A slide's drive screw pushes against a fixed point on the slide's body. This part carries that point. Coordinates start at the centre of the body's underside, with x along the travel and z up.
- Body: side face y −20, up to z 5.2, with M2 threads at x −11.2 and −2.8 and a 2.05 mm hole for a 2 mm thrust pin at x −7, all at z 3.3. The screws are M2 × 8 of class 12.9, zinc flake coated and tightened with 0.55 N m.
- Anvil: an M3 screw, 16 mm long, along x at y −33.8, z 8. Its front end stands at x −8.6. It is adjusted and locked from behind with a nut 2.4 mm high.
- Load on the anvil: 30 N toward −x in use, 370 N if a user forces the knob.
- A moving holder sweeps past above z 9.8, out to y −25, with screw heads out to y −27. Its arm comes in to x 2.5.
- Yearly need: 1,200.

The anvil sits 13.8 mm out from the body and 4.7 mm above its screws, so a forced knob tries to bend the block and cock it. Aged 17-4PH bar has the strength and is milled to finished size.

A low bar, 5 mm thick and up to z 5.4, bolts to the body and stays 4.4 mm under the moving holder. The arm rises only beyond y −29.6, which leaves 2.6 mm to the holder's screw heads. A 2 mm radius eases the corner where it rises.

The arm is 5.6 mm thick, nearly two diameters of M3 thread, and leaves 2.2 mm of the anvil screw showing behind the lock nut.

A pin pressed between the two screws takes the push: 370 N over 3.14 mm² is 118 MPa. The screws hold the block down against the 370 × 13.8 = 5,100 N mm that would pry it off, and by friction against the 370 × 4.7 = 1,740 N mm that would cock it. That takes class 12.9: 0.55 N m pulls each screw to about 550 / (0.185 × 2) = 1,490 N, and at a friction of 0.15, 4.2 mm from the pin, the two hold 2 × 1,490 × 0.15 × 4.2 = 1,880 N mm. This leaves only 8%, so the faces are joined free of grease. Screws of class 8.8 would hold about 1,100 N mm and let the block slip.

The model, in build123d:

```python
"""Push block. Stands on the body and carries the contact screw that the ball tip bears on."""

from build123d import *

CLEAR = {2: 2.4, 2.5: 2.9, 4: 4.5}
SIDE = 40
HALF = SIDE / 2
AXIS_Y, AXIS_Z = -33.8, 8
BAR_T = 5
HOLDER_SCREWS = [(-10.8, 12.1), (2.8, 12.1)]
PUSH_X, PUSH_END, PUSH_TIP, PUSH_NECK = (-20, -14.4), -0.3, -38, -29.6
PUSH_BOTTOM, PUSH_BAR_TOP, PUSH_TOP, PUSH_FILLET, PUSH_CHAMFER = 1.2, 5.4, 11.7, 2, 0.8
PUSH_SCREWS = [(-11.2, 3.3), (-2.8, 3.3)]
PIN_D = 2
PIN_L = 5
HOLDER_PIN, PUSH_PIN = [((a[0] + b[0]) / 2, -HALF, a[1]) for a, b in (HOLDER_SCREWS, PUSH_SCREWS)]
CONTACT_D = 3


def facing(point, way):
    return Plane(origin=point, z_dir=way).location


RIGHT = (1, 0, 0)
BACK = (0, 1, 0)
HANGING = (Align.CENTER, Align.CENTER, Align.MAX)


def block(x, y, z, mode=Mode.ADD):
    with Locations((x[0], y[0], z[0])):
        Box(x[1] - x[0], y[1] - y[0], z[1] - z[0], align=Align.MIN, mode=mode)


def drill(points, way, d, depth):
    with Locations(*[facing(p, way) for p in points]):
        Cylinder(d / 2, depth, align=HANGING, mode=Mode.SUBTRACT)


def pin_seat(point):
    drill([point], BACK, PIN_D, PIN_L / 2)
    drill([point], BACK, PIN_D - 0.2, PIN_L / 2 + 1)


with BuildPart() as p:
    with BuildSketch(Plane.YZ.offset(PUSH_X[0])) as arm:
        Polygon((PUSH_TIP, PUSH_BOTTOM), (-HALF, PUSH_BOTTOM), (-HALF, PUSH_BAR_TOP),
                (PUSH_NECK, PUSH_BAR_TOP), (PUSH_NECK, PUSH_TOP), (PUSH_TIP, PUSH_TOP), align=None)
        chamfer([v for v in arm.vertices() if v.X < AXIS_Y or v.Y > AXIS_Z], PUSH_CHAMFER)
        fillet(arm.vertices().sort_by_distance((PUSH_NECK, PUSH_BAR_TOP))[0], PUSH_FILLET)
    extrude(amount=PUSH_X[1] - PUSH_X[0])
    block((PUSH_X[0], PUSH_END), (-HALF - BAR_T, -HALF), (PUSH_BOTTOM, PUSH_BAR_TOP))
    drill([(PUSH_X[1], AXIS_Y, AXIS_Z)], RIGHT, CONTACT_D, PUSH_X[1] - PUSH_X[0])
    drill([(x, -HALF, z) for x, z in PUSH_SCREWS], BACK, CLEAR[2], BAR_T)
    pin_seat(PUSH_PIN)

result = p.part
```
